A drone's pusher motor has a speed controller that sits in an opening in the fuselage keel, with its cooling fins in the airstream. Design the piece that holds it there; 100 are needed a year. Measure from the centre of the controller's flat mounting face, which looks up and lies 11 mm above the keel's outside. The controller is 30 mm wide, 62 long and 16 high, and weighs 75 g. Two 2.9 x 19 tapping screws pass up through it on the centreline, 20 mm ahead and 20 behind, and reach 6 mm above the face. Its leads plug in and rise from the face, centred 3 mm from each end. The keel is 1.2 mm ABS, slightly curved, with a 34 x 70 mm opening of 4 mm corner radius. Other cables pass overhead, so stay within 15 mm above the face. A hard landing at 10 g loads the piece with about 7 N.

The load is tiny, so the shape follows from the opening, the screws and the leads. One side must match a curved keel and 100 a year pays for no mould, so I print it in PA12.

A rim of 46 x 82 mm surrounds the 34 x 70 opening. This gives a 6 mm wide bond all round and stiffens the cut edge of the thin skin. Its underside follows the keel with 0.12 mm left for glue.

A bridge 2 mm thick crosses above the controller on two 3 mm cheeks. It is 48 mm long, so 11 mm stays open at each end of the opening for the leads to rise.

Two 7.5 mm bosses stand 9 mm above the mounting face, with 2.3 mm pilot holes. The screws enter them by 6 mm and, behind their tapered points, bite about 4 mm, which is ample for 7 N. They go in from below, so the controller can be changed without opening the fuselage, provided that its leads have about 50 mm of slack: the face lies 11 mm inside the keel, and must come well out before they can be unplugged.

CAD program (CadQuery, mm):

```python
"""Controller cradle. Rims the keel's opening and bridges it; the pusher's speed controller is screwed to it from below.

Drawn where it sits in the aircraft: x runs to the left, y from the nose aft, z up from the floor.
PUSHER_ESC is the centre of the controller's mounting face, from which the brief measures; its z is square to the keel.
"""

import math
import cadquery as cq

HULL_WALL = 1.2
GLUE = 0.12
FUSELAGE_ROWS = [(0, 0, 346, 346, 2.1, 2.1), (15, 20, 368, 322, 2.1, 2.1), (60, 42, 399, 294, 2.15, 2.2), (150, 73, 441, 264, 2.2, 2.3),
                 (300, 109, 476, 240, 2.3, 2.5), (450, 128, 489, 231, 2.4, 2.6), (600, 131, 490, 231, 2.5, 2.6), (800, 121, 478, 239, 2.7, 2.6),
                 (1000, 104, 459, 248, 2.85, 2.6), (1200, 86, 438, 254, 2.9, 2.6), (1400, 70, 418, 258, 2.85, 2.6), (1650, 54, 394, 262, 2.6, 2.45),
                 (1900, 43, 371, 267, 2.3, 2.25), (2160, 36, 345, 273, 2, 2)]
CHINE_Z = 346
ESC_LONG, ESC_WIDE, ESC_HIGH, ESC_PITCH = 62, 30, 16, 40
PUSHER_ESC_Y, PUSHER_ESC_PROUD = 1030, 5


def curve(rows, warp=float):
    """The values of rows at any station, on a natural cubic spline."""
    knots = [warp(row[0]) for row in rows]
    steps = [b - a for a, b in zip(knots, knots[1:])]
    columns, bends = list(zip(*rows))[1:], []
    for values in columns:
        upper, right = [0], [0]
        for i in range(1, len(steps)):
            pivot = 2 * (steps[i - 1] + steps[i]) - steps[i - 1] * upper[-1]
            turn = (values[i + 1] - values[i]) / steps[i] - (values[i] - values[i - 1]) / steps[i - 1]
            upper.append(steps[i] / pivot)
            right.append((6 * turn - steps[i - 1] * right[-1]) / pivot)
        bend = [0] * len(knots)
        for i in range(len(steps) - 1, 0, -1):
            bend[i] = right[i] - upper[i] * bend[i + 1]
        bends.append(bend)

    def at(station):
        place = warp(station)
        i = min(max(sum(knot <= place for knot in knots) - 1, 0), len(steps) - 1)
        b = (place - knots[i]) / steps[i]
        a = 1 - b
        return [a * v[i] + b * v[i + 1] + ((a**3 - a) * m[i] + (b**3 - b) * m[i + 1]) * steps[i] ** 2 / 6 for v, m in zip(columns, bends)]
    return at


def spaced(first, last, count, power=1):
    """Stations from first to last, evenly spaced in their root of that power."""
    return [(first ** (1 / power) + (last ** (1 / power) - first ** (1 / power)) * k / count) ** power for k in range(count + 1)]


def normal(surface, u, t):
    return (surface(u + 0.01, t) - surface(u - 0.01, t)).cross(surface(u, t + 1e-4) - surface(u, t - 1e-4)).normalized()


def lifted(surface, u, t, out, axis):
    """The point that lies out beyond the surface, in the same section."""
    if not out:
        return surface(u, t)
    way = normal(surface, u, t)
    way = way - axis * way.dot(axis)
    return surface(u, t) + way * (out / way.dot(way))


Y_AXIS = cq.Vector(0, 1, 0)
FUSELAGE = curve(FUSELAGE_ROWS, math.sqrt)


def hull_surface(y, turn):
    half, top, bottom, full_top, full_bottom = FUSELAGE(y)
    across, up = math.cos(turn), math.sin(turn)
    full, high = (full_top, top - CHINE_Z) if up > 0 else (full_bottom, CHINE_Z - bottom)
    reach = (abs(across) ** full + abs(up) ** full) ** (-1 / full)
    return cq.Vector(half * across * reach, y, CHINE_Z + high * up * reach)


def hull(y, turn, depth=0):
    """A point depth under the fuselage's outside; turn runs from the left chine over the top."""
    return lifted(hull_surface, y, turn, -depth, Y_AXIS)


def hull_stations(y0, y1):
    return spaced(y0, y1, max(4, round((math.sqrt(y1) - math.sqrt(y0)) * 1.1)), 2)


def hull_room(y0, y1):
    """What a fitting that is bonded inside the fuselage may fill."""
    rings = [
        cq.Edge.makeSpline(
            [hull(y, k * math.pi / 20, HULL_WALL + GLUE) for k in range(40)],
            periodic=True,
            parameters=list(range(41)),
        )
        for y in hull_stations(y0, y1)
    ]
    return cq.Solid.makeLoft([cq.Wire.assembleEdges([ring]) for ring in rings])


keel_up = normal(hull_surface, PUSHER_ESC_Y, -math.pi / 2) * -1
PUSHER_ESC = cq.Plane(
    origin=hull(PUSHER_ESC_Y, -math.pi / 2) + keel_up * (ESC_HIGH - PUSHER_ESC_PROUD),
    xDir=(1, 0, 0),
    normal=keel_up,
)  # its fins stand in the air under the keel


def level(z):
    return cq.Workplane(PUSHER_ESC).workplane(offset=z)


def prism(wide, long, radius, z0, z1):
    outline = cq.Sketch().rect(wide, long).vertices().fillet(radius)
    return level(z0).placeSketch(outline).extrude(z1 - z0)


bosses = [(0, side * ESC_PITCH / 2) for side in (1, -1)]
cradle = (
    prism(ESC_WIDE + 16, ESC_LONG + 20, 8, -ESC_HIGH, -6)
    .union(level(-7).rect(ESC_WIDE + 10, ESC_PITCH + 8).extrude(9))
    .union(level(0).pushPoints(bosses).circle(7.5 / 2).extrude(9))
    .intersect(cq.Workplane(obj=hull_room(PUSHER_ESC_Y - 60, PUSHER_ESC_Y + 60)))
    .cut(prism(ESC_WIDE + 4, ESC_LONG + 8, 4, -ESC_HIGH - 1, 0))
    .cut(level(-1).pushPoints(bosses).circle(2.3 / 2).extrude(11))
)

result = cradle
```
